A 9 mm triangular cabinet key turns this spindle by 90°, with up to 1 N m, to lock a lid on an indoor wall box. It is put in from outside through the floor of a 17.5 mm well, 10 mm deep; measured down from the top of that floor, the bore is 10.3 mm across and 4 mm long, its upper 2.5 mm widened to 12.4 mm for a 10 x 1.5 O-ring that must seal and hold the setting by friction. Behind the floor a cam with a 7.1 mm square hole, 4 mm deep, starts at 4.2 mm, and a 2.9 x 9.5 mm screw holds it from a face at 10.2 mm; 60,000 spindles are needed a year.

The key's torque passes through the square, the thinnest section. At 7 mm it sees about 1000 / (0.208 x 7³) = 14 MPa, a little more with the screw's hole. Glass-filled nylon, PA6-GF30, carries that easily and doesn't rust, so I injection mould the spindle in one piece.

The 10 mm shank leaves 1.2 mm for the ring's 1.5 mm cord, a squeeze of a fifth. The ring is seated first, so nothing sharp may pass it. The square's corners are rounded to 8.7 mm across, less than the seated ring's 9.4 mm, and the shank starts with a 20° lead-in.

A 15 mm collar, 1.5 mm thick, covers the ring and bears on the floor. The triangular head above it measures 9 mm from side to rounded corner and ends 7 mm up, inside the well.

A cored hole runs up the axis for the screw.

CAD program (FreeCAD, mm):

```python
"""Lock spindle."""

import math

import FreeCAD as App
import Part
from FreeCAD import Vector

DRAFT = 1
DEEP_DRAFT = 0.5  # of the cored hole
PILOT = 2.3
WELL_FLOOR = 4
SHANK = 10
SQUARE = 7
SQUARE_LENGTH = 4
LEAD, LEAD_ANGLE, LEAD_ROUND = 1, 20, 0.3  # the shank's lead-in for the O-ring, ISO 3601-2: length, angle and edge radius
CAM_TOP = -WELL_FLOOR - 0.2


def pilot(z, depth):
    """A cored hole in which the screw forms its thread."""
    radius = (PILOT + 0.05) / 2
    end_radius = radius - depth * math.tan(math.radians(DEEP_DRAFT))
    return Part.makeCone(radius, end_radius, depth, Vector(0, 0, z))


def triangle(z, corner_radius):
    """The key's triangle, its corners rounded about fixed centres."""
    reach = 7 - 2 * 1.5
    arcs = []
    for angle in (90, 210, 330):
        a = math.radians(angle)
        centre = Vector(reach * math.cos(a), reach * math.sin(a), z)
        arcs.append(Part.makeCircle(corner_radius, centre, Vector(0, 0, 1), angle - 60, angle + 60))
    edges = []
    for arc, following in zip(arcs, arcs[1:] + arcs[:1]):
        start = arc.valueAt(arc.LastParameter)
        end = following.valueAt(following.FirstParameter)
        edges += [arc, Part.LineSegment(start, end).toShape()]
    return Part.Wire(edges)


flange = Part.makeCylinder(15 / 2, 1.5)

# for a 9 mm triangular cabinet key
head = Part.makeLoft(
    [triangle(1.5, 1.5), triangle(1.5 + 5.5, 1.5 - 5.5 * math.tan(math.radians(DRAFT)))],
    True,  # solid
    True,  # ruled
)

# The square's corners pass clear through the seated O-ring, and the shank's lead-in opens it
tip = SHANK / 2 - LEAD * math.tan(math.radians(LEAD_ANGLE))
shank = Part.makeCylinder(SHANK / 2, -CAM_TOP - LEAD, Vector(0, 0, CAM_TOP + LEAD)).fuse(
    Part.makeCone(tip, SHANK / 2, LEAD, Vector(0, 0, CAM_TOP))
)
lead_edges = [
    e for e in shank.Edges
    if isinstance(e.Curve, Part.Circle) and e.Curve.Center.z < CAM_TOP + LEAD + 0.01
]
shank = shank.makeFillet(LEAD_ROUND, lead_edges)

square = Part.makeBox(
    SQUARE, SQUARE, SQUARE_LENGTH, Vector(-SQUARE / 2, -SQUARE / 2, CAM_TOP - SQUARE_LENGTH)
)
square = square.makeFillet(1.4, [e for e in square.Edges if e.BoundBox.ZLength > 1])

result = (
    flange.multiFuse([head, shank, square])
    .cut(pilot(CAM_TOP - SQUARE_LENGTH, 12))
    .removeSplitter()
)
Part.show(result)
```
